Lid of a robot elbow's oil-filled gear case. Origin: elbow axis at the output face; z runs into the case, x towards the fast shaft.

- Case joint: z = 38. Beyond x = −121 the case bulges out to z = 31.
- Main bearing: outer ring 165 × 22 mm, z = 0 to 22, ten M5 screws on a 148 mm circle. It must shift 0.15 mm either way along the line to the slow shaft, to set gear play, and be greased in place.
- Shaft seal: 110 × 130 × 12 mm, behind the bearing.
- Slow shaft at (72.9, 45.7): bearing 35 × 11.75 mm, from z = 27.25. Fast shaft at (86, 0): bearing 32 × 10 mm, from z = 28. Each has a 0.5 mm shim.
- The arm's stop lug sweeps radii 99 to 123 up to z = 17, and must be stopped just past 201° and 151° by buffers 25 × 24 × 18 mm. The drive's push alone: 525 N m / 0.111 m = 4.7 kN. An arm that arrives at up to 170°/s strikes harder.
- Oil plug: M10, head 14 mm across and 3 mm high. Setting gauge for the axis's zero: a 4 mm pin hole in the lid's side at 86°, z = 10.
- 1,500 a year.

One casting holds the main bearing, the seal and both shafts' outer bearings. The shafts' seats are bored in one set-up with the dowel holes. A356 keeps the elbow light, and sand casting suits 1,500 a year for a part with pockets on both sides.

The plate is 18 mm thick, z = 20 to 38, which leaves 3 mm over the sweeping lug. The oil plug lies in the lug's path; sunk by only 1 mm, its head would reach z = 18 and leave 1 mm there. The lug's end stays as cast, and its spread can use up this 1 mm. So the plug's seat is sunk by 3 mm, to z = 23, which brings the head level with the plate and leaves 3 mm there too. A round skirt of 97 mm radius rises from the plate round the main bearing, 2 mm inside the lug's path. The bearing seat is oblong by 0.15 mm either way, and an M6 set screw pushes the ring towards the slow shaft before its screws are tightened. A drilled channel leads grease behind the ring.

The lug leaves only 50° free, so both buffers back onto a single wedge grown onto the skirt. The blow goes into the casting, and one M6 screw merely keeps each buffer in place. The blow of a moving arm exceeds the drive's 4.7 kN. It must be worked out from the arm's inertia, the drive's push and the buffer's give, and the wedge, the lid's screws and the dowels checked against it, before the lid is made.

Ten M5 screws and two 5 mm dowels join lid and case. At five of the screws, plain counterbores would leave only 1.1 to 1.7 mm of the skirt's cast outside, which the spread of a sand casting can break through. So these five are milled open to the outside as slots 9.5 mm wide. They go down to the screws' seats at z = 28: slots that ended at the plate, at z = 20, would still leave a cast lip of 1.7 to 2.5 mm at three of them. The four counterbores beside the shafts leave only 0.4 to 2.5 mm of the plate's cast edge, thinnest where it is rounded. Before the lid is made, these four must be milled open in the same way; the model below still has them closed. Beyond x = −121 the inner side is cut back to z = 31 for the bulge.

CAD program (build123d, mm):

```python
"""Elbow gear lid."""

import math
from functools import cache
from types import SimpleNamespace as Sizes
from build123d import *

def polar(radius, angle, centre=(0, 0)):
    return centre[0] + radius * math.cos(math.radians(angle)), centre[1] + radius * math.sin(math.radians(angle))


def circle_of(count, diameter, start=0):
    return [polar(diameter / 2, start + 360 * k / count) for k in range(count)]


def corners(x0, x1, y0, y1):
    return [(x0, y0), (x1, y0), (x1, y1), (x0, y1)]


def rounded_box(x0, x1, y0, y1, radius):
    """An outline is a list of circles (x, y, radius) with a band drawn round them."""
    return [(*spot, radius) for spot in corners(x0 + radius, x1 - radius, y0 + radius, y1 - radius)]


def grown(outline, by):
    return [(x, y, radius + by) for x, y, radius in outline]


def placed(outline, plane):
    return [(*tuple(plane.from_local_coords((x, y)))[:2], radius) for x, y, radius in outline]


def radial(radius, angle, height, plane=Plane.XY):
    """A plane that touches a cylinder about the plane's normal, and looks outward."""
    origin = plane.from_local_coords((*polar(radius, angle), height))
    return Plane(origin, plane.z_dir, origin - plane.from_local_coords((0, 0, height)))


def end_stop(angle, way, reach, offset, centre=(0, 0)):
    """The face that backs a buffer, offset from a lever that comes that way round to that angle; x points at the lever."""
    return Plane(polar(way * offset, angle + 90, polar(reach, angle, centre)), polar(1, angle - way * 90), (0, 0, 1))


def stage(module, pinion, wheel, shift=0.3):
    """A spur pair; the pinion's profile is shifted out as far as the wheel's is shifted in."""
    return Sizes(pinion=(module, pinion, shift), wheel=(module, wheel, -shift), centres=module * (pinion + wheel) / 2, ratio=wheel / pinion)


LOWER_ARM = 700
FLANGE = 65
RANGES = ((-180, 180), (-90, 150), (-245, 65), (-200, 200), (-115, 115), (-400, 400))
OVERRUN = 1.5  # from the end of a range to its buffer
STOCK, DRAFT, LEAD = 3, 2, 0.5  # machining stock on castings, their draft, lead-in chamfers
PLAY = 0.04
MESH_TRAVEL = 0.15
SHIM, SPOT_FACE, PLUG_SEAT = 0.5, 3, 16  # the spot face sinks the oil plug's head level with the plate, clear of the lug
BUFFER_SCREW = (10, 0)
BUFFER_THREAD = 12
SYNC_MARK = (4, 3)  # a pair of these holes is in line across each joint at its zero, and takes the pins of the setting gauge
PITCH = {3: 0.5, 4: 0.7, 5: 0.8, 6: 1, 8: 1.25, 10: 1.5, 12: 1.75, 16: 2}
TAP_DRILL = {3: 2.5, 4: 3.3, 5: 4.2, 6: 5, 8: 6.8, 10: 8.5, 12: 10.2, 16: 14}
CLEAR = {3: 3.4, 4: 4.5, 5: 5.5, 6: 6.6, 8: 9, 10: 11}
COUNTERBORE = {3: 6.5, 4: 8, 5: 9.5, 6: 11, 8: 14}
MAIN_MOTOR = Sizes(side=120, corner=152, body=115, length=140, flange=12, pilot=80, circle=135, screw=(8, 30), shaft=(19, 21), shank=(12, 20), pin=(4, 18), face=15.5,
                   rotor=64, side_sockets=True, rated=6, peak=14, amps=4.2, wire="AWG18", brake_amps=0.6)
ELBOW_MOTOR = Sizes(side=80, corner=104, body=95, length=120, flange=8, pilot=50, circle=90, screw=(5, 16), shaft=(16, 16), shank=(10, 16), pin=(3, 14), face=10.5,
                    rotor=44, side_sockets=True, rated=2.4, peak=5, amps=2.2, wire="AWG20", brake_amps=0.4)
MAIN = Sizes(name="Main", stages=(stage(1.25, 16, 84), stage(2, 14, 68), stage(3, 14, 72)), hand=-1, motor=MAIN_MOTOR,
             ring=(90, 210, 25), rollers=(147.5, 10), bolts=12, bolt=8, inner_circle=112, outer_circle=187, sink=8.6, outer_screw=30, gear_thread=19, pin=(12, 50), pin_circle=109,
             lid=(20, 45), skirt=116, lid_seat=29, lid_screw=30, dowel=(8, 24), pocket=(114, 75, 58), rim=(132, 93, 76), edge=8.5,
             rim_screws=((60, 98, 136, 174, 212, 250), (-112, -62, -12), (5, 62)), rim_dowels=((155,), (-87,), ()), plug=(168, -14), grease=(85, 120),
             hub_seal=(130, 160, 12), tube_seal=(50, 72, 8), tube_bore=44, liner_end=-28, gear_bore=54, recess=(88, 180, 14),
             output=(48, 80), middle=(83, 103), first=(105, 117), centre_floor=(119, 138), floor=(119, 141),
             slow_bearing=(25, 47, 15), slow_span=(45, 117), slow_seat=30, slow_hub=48, slow_key=(8, 7, 18),
             fast_bearing=(17, 40, 13.25), fast_body=23, fast_seat=22, fast_hub=36, fast_key=(6, 6, 10),
             lean=54, stop_radius=137, buffer=(35, 36, 26), lug=15, abutment=25)
ELBOW = Sizes(name="Elbow", stages=(stage(1, 14, 68), stage(1.25, 14, 62), stage(2, 14, 72)), hand=1, motor=ELBOW_MOTOR,
              ring=(80, 165, 22), rollers=(124, 8.8), bolts=10, bolt=5, inner_circle=97, outer_circle=148, sink=5.4, outer_screw=25, gear_thread=15, pin=(8, 40), pin_circle=93,
              lid=(20, 38), skirt=97, lid_seat=28, lid_screw=20, dowel=(5, 16), pocket=(78, 44, 39), rim=(98, 58, 53), edge=7.5,
              rim_screws=((97, 135, 176, 220, 258, 299), (15, 85), (-5, -55)), rim_dowels=((238,), (50,), ()), plug=(113, 13), grease=(70, 281),
              hub_seal=(110, 130, 12), tube_seal=(35, 52, 7), tube_bore=30, liner_end=-16, gear_bore=38, recess=(66, 124, 7),
              output=(41, 61), middle=(64, 76), first=(78, 86), centre_floor=(64, 74), floor=(88, 104),
              slow_bearing=(15, 35, 11.75), slow_span=(39, 88), slow_seat=20, slow_hub=32, slow_key=(6, 6, 10),
              fast_bearing=(12, 32, 10), fast_body=15, fast_seat=15, fast_hub=26, fast_key=(4, 4, 8),
              lean=-4, stop_radius=111, buffer=(25, 24, 18), lug=9, abutment=10)
MAIN.arm, ELBOW.arm = 90 + MAIN.lean, 270 + ELBOW.lean
MAIN.ends, ELBOW.ends = [MAIN.arm + end for end in RANGES[1]], [ELBOW.arm - end for end in RANGES[2][::-1]]
for unit in MAIN, ELBOW:
    reach = unit.stages[2].centres
    unit.slow_angle = unit.hand * 2 * math.degrees(math.asin(unit.stages[1].centres / 2 / reach))
    unit.fast, unit.slow = (reach, 0), polar(reach, unit.slow_angle)
    unit.centres, unit.fast_span = ((0, 0), unit.slow, unit.fast), (unit.lid[1], unit.floor[0])
    unit.seats = (unit.slow, unit.slow_bearing, unit.slow_span), (unit.fast, unit.fast_bearing, unit.fast_span)
    unit.ring_seat = [(*polar(s * MESH_TRAVEL, unit.slow_angle), (unit.ring[1] + PLAY) / 2) for s in (1, -1)]
    unit.pocket_outline, unit.rim_outline = ([(*c, r) for c, r in zip(unit.centres, radii)] for radii in (unit.pocket, unit.rim))
    unit.screws, unit.dowels = ([polar(r - unit.edge, a, c) for c, r, angles in zip(unit.centres, unit.rim, table) for a in angles] for table in (unit.rim_screws, unit.rim_dowels))
    unit.stops = [end_stop(end + s * OVERRUN, s, unit.stop_radius, unit.lug + unit.buffer[0]) for end, s in zip(unit.ends, (-1, 1))]
    unit.outer_bolts, unit.inner_bolts = circle_of(unit.bolts, unit.outer_circle, 15), circle_of(unit.bolts, unit.inner_circle)
    unit.pin_at, unit.pin_end = polar(unit.pin_circle / 2, 180 / unit.bolts), (unit.pin[1] - unit.ring[2]) / 2
    unit.adjuster, unit.nipple = radial(unit.ring[1] / 2, unit.slow_angle + 180, unit.ring[2] / 2), radial(unit.rim[0], unit.grease[1], unit.ring[2] + 8)
    unit.ratio = math.prod(s.ratio for s in unit.stages)
ABUTMENT = {47: (41, 3), 40: (34, 2), 35: (30, 2), 32: (27, 1)}  # by a bearing's outside: the bore of its shoulder and shim, and the room behind it for its cage
ADJUSTER = (6, 10)
SHOULDER_FACE = -92
ELBOW_FACE = -118
SIDE = Plane.XZ  # sketches in (x, z), seen from the robot's right; heights on it are -y
ALONG = Plane.YZ  # sketches in (y, z); heights on it are x
COLLAR_R = 140
COLLAR_TOP = 133
LOWER_HUB = Sizes(unit=MAIN, z=0, radius=80, face=SHOULDER_FACE, land=68, web=19, room=130, bore=60, screw=60, cap_circle=144, cap_start=-90)
UPPER_HUB = Sizes(unit=ELBOW, z=LOWER_ARM, radius=69, face=ELBOW_FACE, land=57, web=15, room=110, bore=50, screw=50, cap_circle=121, cap_start=90)
EAR_RELIEF = (-121, 31)  # x and z from which the gear lid is cut back, where the barrel swells
SEAL_RING = (120, 306)
FOREARM_ROOT = 308
FOREARM_R = (60, 53)
FORK_R = 52
FORK_GAP = 29
TILT_R = 22
TILT_HALF = 28
TILT_NOSE = (27.5, 23, 33, 56)
TOOL_FLANGE = Sizes(outside=50, thick=8, centre=(25, 6), screws=circle_of(4, 40, 45), dowel=(0, 20))  # ISO 9409-1-40-4-M6
SYNC_MARKS = {"Base": [radial(COLLAR_R - 0.5, 45, COLLAR_TOP - 9)], "Main gear lid": [radial(MAIN.rim[0] - 0.5, 225, MAIN.lid[0] + 7)],
              "Shoulder gear lid": [radial(MAIN.skirt - 0.5, MAIN.arm + 90, 10)], "Elbow gear lid": [radial(ELBOW.skirt - 0.5, ELBOW.arm + 180, 10)],
              "Lower arm": [radial(hub.radius - 2, angle, 14 - hub.face, SIDE.shift_origin((0, 0, hub.z))) for hub, angle in ((LOWER_HUB, 0), (UPPER_HUB, 90))],
              "Seal ring": [radial(SEAL_RING[0] / 2, 90, SEAL_RING[1] - 5)], "Forearm tube": [radial(FOREARM_R[0], 90, FOREARM_ROOT + 5)],
              "Wrist fork": [radial(FORK_R, 60, -FORK_GAP - 5, SIDE)],
              "Tilt housing": [radial(TILT_R, 60, 4.5 - TILT_HALF, SIDE), radial(TILT_NOSE[0], -90, TILT_NOSE[3] - 4, ALONG)],
              "Tool disc": [radial(TOOL_FLANGE.outside / 2, -90, FLANGE - TOOL_FLANGE.thick / 2)]}
CUT = Mode.SUBTRACT


def band(outline):
    """The face inside a band drawn tight round circles."""
    farthest = [max(outline, key=lambda c: c[0] * math.cos(a) + c[1] * math.sin(a) + c[2]) for a in (math.radians(k / 2 + 0.1) for k in range(720))]
    ring = [c for k, c in enumerate(farthest) if c != farthest[k - 1]]
    if not ring:
        return Face(Wire.make_circle(outline[0][2], Plane(outline[0][:2])))
    leaves = [math.degrees(math.atan2(b[1] - a[1], b[0] - a[0]) - math.acos((a[2] - b[2]) / math.dist(a[:2], b[:2]))) for a, b in zip(ring, ring[1:] + ring[:1])]
    edges = []
    for k, (a, b) in enumerate(zip(ring, ring[1:] + ring[:1])):
        sweep = (leaves[k] - leaves[k - 1]) % 360
        edges.append(Edge.make_three_point_arc(*(polar(a[2], leaves[k] - sweep * share, a) for share in (1, 0.5, 0))))
        edges.append(Edge.make_line(polar(a[2], leaves[k], a), polar(b[2], leaves[k], b)))
    return Face(Wire(edges))


def pad(outline, start, end, plane=Plane.XY, draft=0, edge=0, mode=Mode.ADD):
    """An outline extruded between two heights, with draft and a radius on its far edge."""
    solid = extrude(plane.offset(start) * band(outline), abs(end - start), dir=plane.z_dir * math.copysign(1, end - start), mode=Mode.PRIVATE).solid()
    way = Axis(plane.origin, plane.z_dir * math.copysign(1, end - start))
    if draft:
        solid = solid.draft(solid.faces().sort_by(way)[1:-1], Plane(plane.offset(start).origin, z_dir=way.direction), draft)
    if edge:
        solid = solid.fillet(edge, solid.faces().sort_by(way)[-1].edges())
    return solid if mode == Mode.PRIVATE else add(solid, mode=mode)


def prism(points, start, end, plane=Plane.XY, mode=Mode.ADD):
    return extrude(plane.offset(start) * Face(Wire.make_polygon(points)), end - start, dir=plane.z_dir, mode=mode)


def turned(profile, plane=Plane.XY, at=(0, 0), mode=Mode.ADD):
    """A profile of (radius, height) revolved about the plane's normal through a spot."""
    solid = plane * Pos(*at) * Solid.revolve(Face(Wire.make_polygon([(r, 0, z) for r, z in profile])), 360, Axis.Z)
    return solid if mode == Mode.PRIVATE else add(solid, mode=mode)


def bore(mouth, *steps, lead=LEAD, **where):
    """A stepped bore from its mouth inward, each step (diameter, height at which it ends), with a lead-in."""
    way, radius = math.copysign(lead, steps[-1][1] - mouth), steps[0][0] / 2
    profile, start = [(0, mouth), *([(radius + lead, mouth)] if lead else [])], mouth + way
    for d, end in steps:
        profile += [(d / 2, start), (d / 2, end)]
        start = end
    return turned([*profile, (0, start)], mode=CUT, **where)


def holes(spots, d, start, end, plane=Plane.XY, mode=CUT):
    add([plane * Pos(*spot, min(start, end)) * Solid.make_cylinder(d / 2, abs(end - start)) for spot in spots], mode=mode)


def tapped(spots, size, start, end, plane=Plane.XY):
    """Blind threads from one height to another; the tap drill goes two pitches further."""
    way, core = math.copysign(1, end - start), TAP_DRILL[size] / 2
    floor = end + way * 2 * PITCH[size]
    profile = [(0, start), (size / 2, start), (size / 2, end), (core, end), (core, floor), (0, floor + way * core * math.tan(math.radians(20)))]
    add([turned(profile, plane, spot, Mode.PRIVATE) for spot in spots], mode=CUT)


def counterbored(spots, size, top, seat, end, plane=Plane.XY):
    holes(spots, COUNTERBORE[size], top, seat, plane)
    holes(spots, CLEAR[size], seat, end, plane)


def drilled(spot, d, start, end, plane=Plane.XY):
    """A blind hole that ends in the drill's point."""
    turned([(0, start), (d / 2, start), (d / 2, end), (0, end + math.copysign(d / 2 * math.tan(math.radians(31)), end - start))], plane, spot, CUT)


def sync_marks(piece):
    for plane in SYNC_MARKS[piece]:
        drilled((0, 0), SYNC_MARK[0], 2, -SYNC_MARK[1], plane)


def buffer_screws(stops):
    return [tuple(stop.from_local_coords(BUFFER_SCREW))[:2] for stop in stops]


def lid_outline(unit, stops):
    (length, width, _), thick = unit.buffer, unit.abutment
    return unit.rim_outline + [circle for stop in stops for circle in placed(rounded_box(-thick - 4, length - 5, -width / 2 - 4, width / 2 + 4, 9), stop)]


def lid_casting(unit, stops):
    outline, top, (_, width, height) = lid_outline(unit, stops), unit.lid[1] + STOCK, unit.buffer
    abutments = [placed(rounded_box(-unit.abutment, 0, -width / 2, width / 2, 4), stop) for stop in stops]
    if unit is ELBOW:  # one wedge between both buffers, grown onto the skirt
        abutments = [[*abutments[0], *abutments[1], (*polar(unit.skirt + 1, sum(unit.ends) / 2 + 180), 5)]]
    with BuildPart() as lid:
        pad(outline, unit.lid[1] - 1, unit.lid[0], draft=1.5, edge=2)
        pad(outline, unit.lid[1] - 1, top, draft=1.5)
        pad([(0, 0, unit.skirt)], unit.lid[0] + 3, 3, draft=DRAFT, edge=2)
        for abutment in abutments:
            pad(abutment, unit.lid[0], unit.lid[0] - height, draft=1.5, edge=2)
        pad([(0, 0, unit.ring[1] / 2 - STOCK)], 2, unit.ring[2] - STOCK, draft=DRAFT, mode=CUT)
        pad([(0, 0, unit.hub_seal[0] / 2 + 3)], 2, top, draft=DRAFT, mode=CUT)
        pad(unit.pocket_outline, top, unit.lid[1] - 1, draft=10, mode=CUT)
    return lid.part


def gear_lid(name, unit, stops):
    """Closes the gear case, and carries the main bearing, the hub's seal, the outer bearings of both shafts and the buffers."""
    width, inside, grease = unit.ring[2], unit.lid[1], [polar(*unit.grease)]
    with BuildPart() as lid:
        add(lid_casting(unit, stops))
        holes([(0, 0)], 600, inside, inside + 10)
        # The main bearing's seat is oblong: a set screw pushes the bearing toward the slow shaft before its screws are tightened.
        pad(unit.ring_seat, 0, width, mode=CUT)
        pad(grown(unit.ring_seat, LEAD), 3, 3 + 2 * LEAD, draft=45, mode=CUT)
        holes([(0, 0)], ADJUSTER[0], -1, 15, unit.adjuster)
        bore(width, (unit.hub_seal[1] + 4, width + 1), (unit.hub_seal[1], width + 1 + unit.hub_seal[2]), (unit.hub_seal[0] + 10, inside), lead=0)
        for spot, (_, outside, deep), (start, _) in unit.seats:
            shoulder, room = ABUTMENT[outside]
            bore(inside - 1, (outside, start - deep - SHIM), (shoulder, start - deep - room), at=spot)
        # Grease goes from the nipple to the room behind the main bearing, through its rollers, and out under the lip on its outer side.
        holes([(0, 0)], 6, 1, -8, unit.nipple)
        drilled((0, 0), TAP_DRILL[6], 0, unit.grease[0] - unit.rim[0], unit.nipple)
        holes(grease, 3, width, width + 8)
        holes(grease, 10, width, width + 1)
        holes(unit.outer_bolts, unit.bolt, width, inside)
        counterbored(unit.screws, unit.bolt, 0, unit.lid_seat, inside)
        holes(unit.dowels, unit.dowel[0], 0, inside)
        holes([polar(*unit.plug)], 10, unit.lid[0], inside)
        holes([polar(*unit.plug)], PLUG_SEAT, unit.lid[0], unit.lid[0] + SPOT_FACE)
        if stops:
            tapped(buffer_screws(stops), 6, unit.lid[0], unit.lid[0] + BUFFER_THREAD)
        sync_marks(name)
    return lid.part


@cache
def make_elbow_gear_lid():
    with BuildPart() as lid:
        add(gear_lid("Elbow gear lid", ELBOW, ELBOW.stops))
        prism(corners(-150, EAR_RELIEF[0], -80, 80), EAR_RELIEF[1], ELBOW.lid[1], mode=CUT)
        # The counterbores next to the skirt's cast outside are milled open to it; the third screw lies in the wedge, and keeps its wall.
        for x, y in ELBOW.screws[:2] + ELBOW.screws[3:6]:
            pad([(x, y, COUNTERBORE[ELBOW.bolt] / 2), (1.2 * x, 1.2 * y, COUNTERBORE[ELBOW.bolt] / 2)], 0, ELBOW.lid_seat, mode=CUT)
    return lid.part


result = make_elbow_gear_lid()
```
